A cylinder raises the cutting head of a slope mower by pulling on two ears above its hood. This part is the removable base between ears and hood.

Datum: the hood's knee, on its outer surface and in the middle of its width; u forward, v up, mm.
- Ahead of the knee the hood is level; behind it, it falls at 45 degrees. The knee's outer radius is 6.9.
- Four M10 flange bolts, heads 22.3 across: two at (34, 0) and two at (-23, -23), each pair 46 either side of the middle.
- Two ears 7.9 thick, 32 apart inside, are welded on top across the knee. Their pin is at (-28, 76).
- The pin pulls with 5 kN, rearward and 4 to 17 degrees downward.
- The hood's slope ends at (-56, -56), which is 79 down its face from the knee.
- Shock loads, rain, mud.

Make 300 a year.

The base must follow two faces of the hood, so that its bolts hold in two directions. One 45 degree bend in a laser-cut strip does that.

It is 4.76 mm S355, because the bolts sit beside the ears and the plate between them bends. That distance is short: 22 mm from an ear's outer face to the bolt's centre. It still leaves 11 mm between ear and bolt flange for the weld and a socket.

The plate is 128 mm wide, which puts 18 mm of steel outside each bolt's centre. It reaches 56 mm forward of the knee and 74 mm down the slope, so both pairs of bolts lie well inside its ends.

The bend's inside radius is 5 mm, less than the hood's 6.9 mm outside, so the plate lies on both flats and never rides on the knee. The four holes are 11 mm.

CAD program (CadQuery, mm):

```python
"""Lift plate. x runs forward, y up and z across the hood from its middle; the hood's knee lies at x = 206, y = 74."""

import math
import cadquery as cq

T5 = 4.76
BEND_R = {T5: 5}
CLEAR = {10: 11}
HOOD = ((86, -153), (86, 18), (150, 18), (206, 74), (373, 74), (477, -46), (506, -46))
LIFT_BOLT_Y = 46
LIFT_PLATE_W = 128
LIFT_BOLTS = (((183, 51), 135), ((240, 74), 90))  # place on the hood, and the way that it faces


def polar(r, angle, centre=(0, 0)):
    return centre[0] + r * math.cos(math.radians(angle)), centre[1] + r * math.sin(math.radians(angle))


def lift_bolt_holes():
    """The holes for the lift bracket's bolts, on the hood's outer face."""
    return [
        cq.Workplane(cq.Plane(origin=(*spot, 0), xDir=(0, 0, 1), normal=(*polar(1, way), 0)))
        .rarray(2 * LIFT_BOLT_Y, 1, 2, 1)
        .circle(CLEAR[10] / 2)
        .extrude(T5)
        for spot, way in LIFT_BOLTS
    ]


LIFT_PLATE = ((154, 22), HOOD[3], (262, HOOD[3][1]))

start, knee, end = LIFT_PLATE
outer_knee = polar(T5 / math.cos(math.radians(22.5)), 112.5, knee)

plate = (
    cq.Workplane("XY")
    .polyline([start, knee, end, polar(T5, 90, end), outer_knee, polar(T5, 135, start)])
    .close()
    .extrude(LIFT_PLATE_W / 2, both=True)
    .edges("|Z")
    .edges(cq.selectors.NearestToPointSelector((*knee, 0)))
    .fillet(BEND_R[T5])
    .edges("|Z")
    .edges(cq.selectors.NearestToPointSelector((*outer_knee, 0)))
    .fillet(BEND_R[T5] + T5)
)
for hole in lift_bolt_holes():
    plate = plate.cut(hole)

result = plate
```
